On a camera robot, a level hollow shaft tilts the head. This part is bolted to the shaft's end and carries all the rest of the head. Datum: the shaft's axis and end face; distances run forward, and right and left are as seen from in front, looking back at the shaft's end.

- Shaft end: 32 mm across, four M4 threads on a 23 mm circle; a cable liner 12.1 mm across stands out of its bore.
- Pan drive: 52 mm square foot, four M4 threads on a 39 mm square, axis 82 mm forward and square to the shaft, foot 40 mm below the shaft's axis.
- Sensor box on the same level: three 2.9 mm tapping screws, 135 mm forward (22 mm right) and 188 mm forward (22 mm right, 18 mm left).
- Cable splitter: two M3 threads, 19 mm forward (4 mm right) and 33 mm forward (4 mm left).
- Load: about 4 kg, centred some 100 mm forward.
- Damp air with ammonia.
- 100 a year.

Two faces at a right angle are all that the head needs: one on the shaft, one under the pan drive. A single bend in 4 mm stainless steel 304 gives both. The sheet is laser-cut, bent, tumbled to take off sharp edges, and painted.

The strip is 64 mm wide, which leaves 6 mm beside the drive's foot. Its level leg is 197 mm long, to just past the last box screws; the upright is 66 mm high. The pan drive stands on top, and its screws come from below.

The weight gives 4 × 9.81 × 0.1 = 3.9 N m. The weakest section lies across the 13 mm cable hole, where 51 mm of width remain: 3.9 N m over 136 mm³ is about 29 MPa. The sheet is thus stiffer than strength asks, which keeps the picture steady.

The part in CadQuery (millimetres):

```python
"""Head bracket. Forward is -Y, right is +X and up is +Z; the shaft's axis lies at x = z = 0 and its end face at y = -183."""

import math
import cadquery as cq

SIDES = (-1, 1)
CLEAR = {3: 3.4, 4: 4.5, 5: 5.5, 6: 6.6, 8: 9}  # ISO 273 medium clearance holes
POST_Y = -46
RAIL_H = 28
CARRIAGE_T = 10
CARRIAGE_Y = POST_Y - RAIL_H - CARRIAGE_T
BASE_T = 16
BASE_HOLES = 39
NECK_TOP = 83
NECK_PCD = 23
SHAFT_BORE = 12
LINER_HOLE = SHAFT_BORE + 1
PAN_AXIS = -265
NECK_Y = CARRIAGE_Y - BASE_T - NECK_TOP
BRACKET_HALF, BRACKET_T, BRACKET_TOP, BRACKET_Z, BRACKET_END = 32, 4, 22, -40, -380
BEND_R = 5
BOX_SCREWS = [(22, -318), (22, -371), (-18, -371)]
JUNCTION, JUNCTION_Y = (24, 30, 14), -209  # the head's one cable is unplugged here, right at the neck


def unit_feet(size):
    """Two tapped holes under a bought unit, on its diagonal."""
    return [(s * (size[0] / 2 - 8), s * (size[1] / 2 - 8)) for s in SIDES]


JUNCTION_SCREWS = [(x, JUNCTION_Y + y) for x, y in unit_feet(JUNCTION)]

low = BRACKET_Z - BRACKET_T
neck_pitch = NECK_PCD / math.sqrt(2)

# Folded sheet
bracket = (
    cq.Workplane("YZ")
    .polyline([
        (BRACKET_END, low),
        (NECK_Y, low),
        (NECK_Y, BRACKET_TOP),
        (NECK_Y - BRACKET_T, BRACKET_TOP),
        (NECK_Y - BRACKET_T, BRACKET_Z),
        (BRACKET_END, BRACKET_Z),
    ])
    .close()
    .extrude(BRACKET_HALF, both=True)
)
bracket = bracket.edges(cq.selectors.NearestToPointSelector((0, NECK_Y, low))).fillet(BEND_R + BRACKET_T)
bracket = bracket.edges(cq.selectors.NearestToPointSelector((0, NECK_Y - BRACKET_T, BRACKET_Z))).fillet(BEND_R)

# Liner and screw holes in the neck flange
neck = cq.Workplane("XZ", origin=(0, NECK_Y, 0))
bracket = bracket.cut(neck.circle(LINER_HOLE / 2).extrude(BRACKET_T))
bracket = bracket.cut(
    neck.rarray(neck_pitch, neck_pitch, 2, 2).circle(CLEAR[4] / 2).extrude(BRACKET_T)
)

# Screw holes in the floor
bracket = bracket.cut(
    cq.Workplane("XY", origin=(0, PAN_AXIS, low))
    .rarray(BASE_HOLES, BASE_HOLES, 2, 2)
    .circle(CLEAR[4] / 2)
    .extrude(BRACKET_T)
)
bracket = bracket.cut(
    cq.Workplane("XY", origin=(0, 0, low))
    .pushPoints(BOX_SCREWS + JUNCTION_SCREWS)
    .circle(CLEAR[3] / 2)
    .extrude(BRACKET_T)
)

result = bracket
```
